Inside an oven door a middle pane sits between two frames of felt. Something must hold this pack against the door's inner panel and shield the outer glass from heat. Datum: the window's centre and the inner panel's front face.

- The pack: felt frames 643 x 448, each 8 thick; between them the 3 mm pane, 564 x 394, inside a 2 mm felt frame. It should be squeezed by about 1 mm, with no hard part on the glass.
- The view through the window is 540 x 370.
- Four 3.5 mm tapping screws arrive from the oven side at (±290, ±253.5). They also hold the inner pane's clips.
- Hinge channels stand outside x = ±326.5; the ends of their pins reach in to ±325.2.
- The outer glass is 34 mm forward; leave 10 mm or more for cooling air.
- The door's inner side gets hot in self-cleaning. 40,000 a year.

A shallow folded pan holds the pack on every side and needs no fixings of its own. It is blanked from 1 mm DC01, folded, and enamelled against the heat.

Inside it measures 644 x 449, half a millimetre clear of the felt all round, and 18 deep to the inner panel. Felt and pane together are 8 + 3 + 8 = 19, so tightening squeezes the felt by 1 mm and the pane is pinched softly.

Flanges along the top and bottom lie on the inner panel and widen to a foot at each corner. Each foot has a 2.7 mm pilot hole, so the clip screws also draw the pan home. The side walls stop 2 mm short of the panel, so that only the flanges and feet bear.

Outside it is 646 wide, 3.5 mm clear of each hinge channel and 2.2 mm clear of its pins. Its face is 15 mm from the outer glass, which leaves the cooling air its path.

The model, in CadQuery:

```python
"""Pane retainer. x and z are from the window's centre; y points to the oven, and the inner panel's front face lies at y = 20."""

import cadquery as cq

T = 1  # sheet
LARGE, MEDIUM, SMALL = 4.2, 3.5, 2.9  # tapping screws
PILOT = {LARGE: 3.2, MEDIUM: 2.7, SMALL: 2.2}
LINER_IN = 24
PANE_T = 3
INNER_PANE = (652, 490)
WINDOW = (540, 370)
SEAT_Y = LINER_IN - PANE_T - T  # the inner panel's front face
CLIP_X = 290
CLIP_W = 50
CLIP_FOOT = 14
PANE_EDGE = INNER_PANE[1] / 2
CLIP_SCREWS = [(i * CLIP_X, j * (PANE_EDGE + 8.5)) for j in (-1, 1) for i in (-1, 1)]  # about the pane's middle
DOOR_MAT = (643, 448)
DOOR_MAT_T = 8
PANE_SPACER_T = 2
PACK_Y = SEAT_Y - 2 * DOOR_MAT_T - PANE_SPACER_T

x, z, foot = DOOR_MAT[0] / 2 + 0.5, DOOR_MAT[1] / 2 + 0.5, PANE_EDGE + CLIP_FOOT

# Tray with a foot along its top and bottom
tray = (
    cq.Workplane("YZ")
    .moveTo(PACK_Y, 0)
    .lineTo(PACK_Y, z - T)
    .tangentArcPoint((T, T))
    .lineTo(SEAT_Y - 2 * T, z)
    .tangentArcPoint((2 * T, 2 * T))
    .lineTo(SEAT_Y, foot)
    .lineTo(SEAT_Y - T, foot)
    .lineTo(SEAT_Y - T, z + 2 * T)
    .tangentArcPoint((-T, -T))
    .lineTo(PACK_Y + T, z + T)
    .tangentArcPoint((-2 * T, -2 * T))
    .lineTo(PACK_Y - T, 0)
    .close()
    .extrude(x - 2, both=True)
    .mirror("XY", union=True)
)

# Side lips
lips = (
    cq.Workplane("XY")
    .moveTo(0, PACK_Y)
    .lineTo(x - T, PACK_Y)
    .tangentArcPoint((T, T))
    .lineTo(x, SEAT_Y - 2)
    .lineTo(x + T, SEAT_Y - 2)
    .lineTo(x + T, PACK_Y + T)
    .tangentArcPoint((-2 * T, -2 * T))
    .lineTo(0, PACK_Y - T)
    .close()
    .extrude(z - 4, both=True)
    .mirror("YZ", union=True)
)

window = cq.Workplane("XZ").rect(*WINDOW).extrude(-SEAT_Y).edges("|Y").fillet(12)
notches = (
    cq.Workplane("XZ")
    .pushPoints([(0, i * (z + 30)) for i in (-1, 1)])
    .rect(2 * CLIP_X - CLIP_W, 40)
    .extrude(-SEAT_Y)
    .edges("|Y")
    .fillet(4)
)
pilots = cq.Workplane("XZ").pushPoints(CLIP_SCREWS).circle(PILOT[MEDIUM] / 2).extrude(-SEAT_Y)

retainer = tray.union(lips).cut(window).cut(notches).cut(pilots)

result = retainer
```
